A tall, light easel on castors wants to fall forward. This part ties its two rear feet together and serves as ballast.

- Datum: the centreline of the easel's cross tube, at its middle and level with the feet's tops.
- Rear feet: 15 mm square tubes, starting 357 mm to each side and splayed outward 16 degrees from straight back. The part is welded across their tops.
- Castor nuts: M6, on the feet, 179 mm behind the datum. Keep 8 mm clear round their centres for a socket.
- Mass: at least 2.5 kg, as low and as far back as the nuts allow.
- Ends must be safe to touch. Indoor use, painted with the stand.
- 20 are needed each year.

Mass, not strength, sets the section. A 15 mm tube with a 1.5 mm wall would tie the feet but weigh only 0.5 kg. Square S235 tube of 40 mm with a 3 mm wall has about 436 mm² of steel. At 826 mm long it weighs 2.8 kg, so no separate ballast has to be bought and fastened.

Centred 148.5 mm behind the cross tube, its rear face lies at 168.5 mm, 10 mm short of the castor nuts' centres. A socket still fits. The length brings each end level with the outer edge of its foot at that rear face, so the part lies across the foot's full width.

The piece is sawn square and has no holes. Its open ends are broken 0.4 mm at 45 degrees on every edge.

The model, in CadQuery:

```python
"""Stretcher. The origin is the tube's own centre, 148.5 mm behind the brief's datum and 20 mm above it; X runs along the tube, Y to the rear and Z up."""

import cadquery as cq

END_BREAK = 0.4  # at 45 degrees, inside and out, on both open ends
STRETCHER_L = 826
STRETCHER_W = 40
STRETCHER_WALL = 3


def tube(length, w, h, wall):
    """Its corners' radius is its wall."""
    return (
        cq.Workplane("YZ")
        .rect(w, h)
        .extrude(length / 2, both=True)
        .edges("|X")
        .fillet(wall)
        .faces(">X")
        .workplane(origin=(0, 0, 0))
        .rect(w - 2 * wall, h - 2 * wall)
        .cutThruAll()
    )


def break_ends(body):
    """Takes the saw's burr and the sharp corner off every edge of the end faces."""
    return body.faces("|X").edges().chamfer(END_BREAK)


stretcher = break_ends(tube(STRETCHER_L, STRETCHER_W, STRETCHER_W, STRETCHER_WALL))

result = stretcher
```
